This board joins the front and rear legs on the left of a dark red-brown period side table and carries one side of its drawer. 200 a year. Datum: the upper edge and the front leg's inner face.

- The legs stand 436 mm apart. Their mortises are 8.2 x 56.2 mm and 20 deep, centred 40 mm down and 11 mm in from the legs' outer face. The rear one meets the rear apron's mitred tenon.
- An upper rail ends in a dovetail tail 15 mm wide, 9 deep and 10 long, centred 18 mm back, flush with the upper edge.
- A lower rail has a tenon 38 mm wide, 6 thick and 11 long, centred 27 mm back and 61 down. It pushes or pulls with 340 N.
- A strip above the drawer has a tongue 5 x 4.5 mm, 5 to 10 mm down, from 33 to 403 mm back.
- The drawer's runner has a tongue 7 x 4.5 mm, 47 to 54 mm down, 430 mm long.
- The lower edge is scalloped to match the table's ends: 81.5 mm down in the middle, 60.5 at the arches, 72.5 at the legs.

Four pieces enter the inner face, so the thickness has to leave wood behind each of them. At 18 mm the lower rail's mortise, 12 mm deep, still leaves 6 mm to the show face. The dovetail socket leaves 8 and the two grooves 13.

The board is mahogany, for its colour, with the grain lengthwise. It is routed from both faces. Tenons 8 x 56 x 19 mm go into the legs, and only the rear one is mitred, because nothing meets the front one.

The upper strip's groove is stopped, with rounded ends as the cutter leaves them. The runner's groove goes right through, which is simpler to cut, and the legs close its ends. At the arches 6 mm of wood remains under it. The socket is open at the top, so the upper rail can be dropped in after the sides are joined. Its mouth is chamfered to clear the rounded root of the tail.

The model, in CadQuery:

```python
"""Left side apron. The upper edge lies on y = 0, and x = 0 is midway between the legs: the front leg's inner face is at x = -218."""

from math import radians, tan
import cadquery as cq

FRAME_L = 494
POST = 29
BOARD, SETBACK = 18, 2  # aprons and drawer front
FIT = 0.1
HEADROOM = 1
SPAN_L = FRAME_L - 2 * POST
FACE_Y = FRAME_L / 2 - SETBACK
SCALLOP_MID = [(0, 70.5), (15.5, 68), (31, 62), (43, 59.5)]  # from the middle, and down from the drawer's top edge
SCALLOP_ARCH = (70, 49.5)
SCALLOP_END = [(97, 59.5), (108, 62), (120, 64.5), (133, 66.5), (146, 65), (154, 61.5)]
EDGE_R = 1
TENON_T, TENON_L, TENON_H, TENON_DROP, MITRE = 8, 19, 56, 12, 5.5  # aprons into posts
STUB_T, STUB_L, STUB_W, STUB_AT = 6, 11, 38, 36  # lower rail into aprons
RELIEF, RELIEF_IN, GLUE_ROOM = 4.8, 1.6, 1  # at a tenon's corners, and beyond its end
SOCKET_DEPTH, SOCKET_R, MOUTH, FLARE = 10, 4.75, 1.5, tan(radians(8))  # round-backed lap dovetails
TAIL_T = 9
RAIL_TAIL = 15
APRON_TAIL_AT = 45
GROOVE = 5  # depth for the tongues of runners and kickers
INSIDE_H = 35
PLY = 4
LIP = 4
SIDE_H = INSIDE_H + PLY + LIP
RAIL_W = 60
RAIL_T = 10
KICKER_L = 2 * (FACE_Y - RAIL_W)
KICKER_TONGUE = 5
INNER_Y = FACE_Y - BOARD
LEDGE_T = 7
DRAWER_DROP = RAIL_T + HEADROOM
RUNNER_DROP = DRAWER_DROP + SIDE_H
STUB_Y, STUB_DROP = INNER_Y - STUB_AT, RUNNER_DROP + RAIL_T - STUB_T / 2


def mortise(thickness, height, length):
    """Below the face z = 0, with its corners relieved for a square tenon of these sizes."""
    size = thickness + 2 * FIT, height + 2 * FIT
    outline = (
        cq.Sketch()
        .rect(*size)
        .rarray(*(side - 2 * RELIEF_IN for side in size), 2, 2)
        .circle(RELIEF / 2)
        .reset()
        .clean()
    )
    return cq.Workplane().placeSketch(outline).extrude(-length - GLUE_ROOM)


def tenons(span, height, length):
    """A tenon beyond each of two shoulders, relieved at its root."""
    return (
        cq.Sketch()
        .rect(span + 2 * length, height)
        .rect(span - RELIEF, height, mode="s")
        .rarray(span + RELIEF, height, 2, 2)
        .circle(RELIEF / 2, mode="s")
        .reset()
    )


def rounded(width, height, radius):
    return cq.Sketch().rect(width, height).vertices().fillet(radius).reset()


def dovetail_section(width, depth, inset=0):
    """Across a socket at that depth, less an inset all round."""
    inset += (SOCKET_DEPTH - depth) * FLARE
    return rounded(width - 2 * inset, 2 * (TAIL_T - inset), SOCKET_R - inset)


def socket(width):
    """Below the face z = 0, open at y = 0. Its chamfered mouth clears the tail's root."""
    return (
        cq.Workplane()
        .placeSketch(
            dovetail_section(width, MOUTH, -MOUTH),
            dovetail_section(width, MOUTH).moved(cq.Location(cq.Vector(0, 0, -MOUTH))),
            dovetail_section(width, SOCKET_DEPTH).moved(cq.Location(cq.Vector(0, 0, -SOCKET_DEPTH))),
        )
        .loft(ruled=True)
    )


def flipped(run):
    return [(-x, y) for x, y in reversed(run)]


def scalloped(length, drop=0):
    """The outline of an apron or of the drawer front, its top edge on y = 0."""
    stretch = length / 2 / SCALLOP_END[-1][0]
    mid, arch, end = (
        [(x * stretch, -drop - y) for x, y in run] for run in (SCALLOP_MID, [SCALLOP_ARCH], SCALLOP_END)
    )
    return (
        cq.Workplane()
        .spline(flipped(end))
        .threePointArc(flipped(arch)[0], flipped(mid)[0])
        .spline(flipped(mid)[:-1] + mid)
        .threePointArc(arch[0], end[0])
        .spline(end)
        .lineTo(length / 2, 0)
        .lineTo(-length / 2, 0)
        .close()
    )


front = -1

# The show face lies on z = 0
apron = scalloped(SPAN_L, DRAWER_DROP).extrude(BOARD)
apron = apron.faces("<Z").edges("not %LINE").fillet(EDGE_R)

cheek = (BOARD - TENON_T) / 2
apron = apron.union(
    cq.Workplane(origin=(0, -TENON_DROP - TENON_H / 2, cheek))
    .placeSketch(tenons(SPAN_L, TENON_H, TENON_L))
    .extrude(TENON_T)
)
# The tenons are mitred where they meet inside the rear posts
apron = apron.faces(">X").edges(">Z").chamfer(MITRE)

kicker_groove = (
    cq.Workplane(origin=(0, KICKER_TONGUE / 2 - RAIL_T, BOARD))
    .placeSketch(rounded(KICKER_L + RELIEF, KICKER_TONGUE + 2 * FIT, RELIEF / 2))
    .extrude(-GROOVE)
)
runner_groove = (
    cq.Workplane(origin=(0, LEDGE_T / 2 - RUNNER_DROP, BOARD))
    .rect(SPAN_L, LEDGE_T + 2 * FIT)
    .extrude(-GROOVE)
)

result = (
    apron.cut(kicker_groove)
    .cut(runner_groove)
    .cut(socket(RAIL_TAIL).translate((front * (FACE_Y - APRON_TAIL_AT), 0, BOARD)))
    .cut(
        mortise(STUB_T, STUB_W, STUB_L)
        .rotate((0, 0, 0), (0, 0, 1), 90)
        .translate((front * STUB_Y, -STUB_DROP, BOARD))
    )
)
```
